A spring can swings between two fixed ears on a robot's shoulder, on one pin at each side. This part is the bearing in the can, one per side.

From the can's side face:

- Seat in the can: Ø46 H7, right through the 24 mm wall into the spring room.
- Pin: hardened and ground, Ø39.98, reaching 20 mm into the seat. Grease comes out of it 10 mm deep, by a Ø4 hole on the unloaded side.
- The ear's face stands 2 mm outside the can's face. The two must not rub, and the can should have little side play.
- Load: 14.4 kN on each side at most, always across the pin.
- Motion: slow rocking through about 35°, at every arm movement.
- Dusty shop air, greased at service.
- 6,000 a year.

Slow rocking under a steady load suits a plain bearing. Rolling elements would hardly turn through 35° and would dent their tracks. Phosphor bronze runs well on a hardened pin and comes as tube, which saves drilling the bore from solid. The flange sets the tube's outside, though, so over 60% of the tube still goes as chips.

The sleeve is 20 mm long, since the pin reaches no deeper. A grease groove takes 4 mm of that, so the pressure is 14,400 / (40 × 16) = 22.5 MPa, moderate for greased bronze.

A 3 mm wall fills the space between pin and seat. The outside is 0.08 mm oversize for a press fit. The bore is made 0.08 mm large as well, because it closes when the bush goes in: by 0.05 to 0.08 mm, since the H7 seat may be 0.025 mm large and gives a little. So 0.02 to 0.05 mm of play remains on the pin.

A Ø56 flange, 1.8 mm thick, lies in the 2 mm gap. It keeps can and ear apart and leaves 0.2 mm of play on each side.

The groove runs round the bore, 4 mm wide and 1 mm deep, its middle 10 mm inside the can's face. There it meets the pin's outlet and leads the grease round to the loaded side, which would run short in a plain bore. The sleeve's ends are about 10 mm from the outlet, the loaded side 63 mm round the pin, and rocking through 35° does not carry grease that far. Under the groove 2 mm of wall remain.

The model, in FreeCAD:

```python
"""Pivot bush."""

import FreeCAD as App
import Part
from FreeCAD import Vector

LEAD = 0.5
BUSH_FLANGE = 2
PIN_D = 40
BUSH_D = 46
BUSH_LENGTH = 20
BUSH_PRESS = 0.08  # a bush's bore is left as much larger, since it closes in its seat
GREASE_GROOVE = (PIN_D + BUSH_PRESS + 2, -12, -8)  # diameter, from, to; it leads grease from the pin's outlet round to the loaded side

seat = (BUSH_D + BUSH_PRESS) / 2
flange = 56 / 2
bore = (PIN_D + BUSH_PRESS) / 2
bottom = -BUSH_LENGTH
top = BUSH_FLANGE - 0.2

outside = [
    (seat - LEAD, bottom),
    (seat, bottom + LEAD),
    (seat, 0),
    (flange - LEAD, 0),
    (flange, LEAD),
    (flange, top - LEAD),
    (flange - LEAD, top),
]
inside = [
    (bore + LEAD, bottom),
    (bore, bottom + LEAD),
    (bore, top - LEAD),
    (bore + LEAD, top),
]

points = [Vector(r, 0, z) for r, z in outside + inside[::-1]]
half_section = Part.Face(Part.makePolygon(points + points[:1]))
piece = half_section.revolve(Vector(0, 0, 0), Vector(0, 0, 1), 360)

d, start, end = GREASE_GROOVE
piece = piece.cut(Part.makeCylinder(d / 2, end - start, Vector(0, 0, start)))

result = piece
Part.show(result)
```
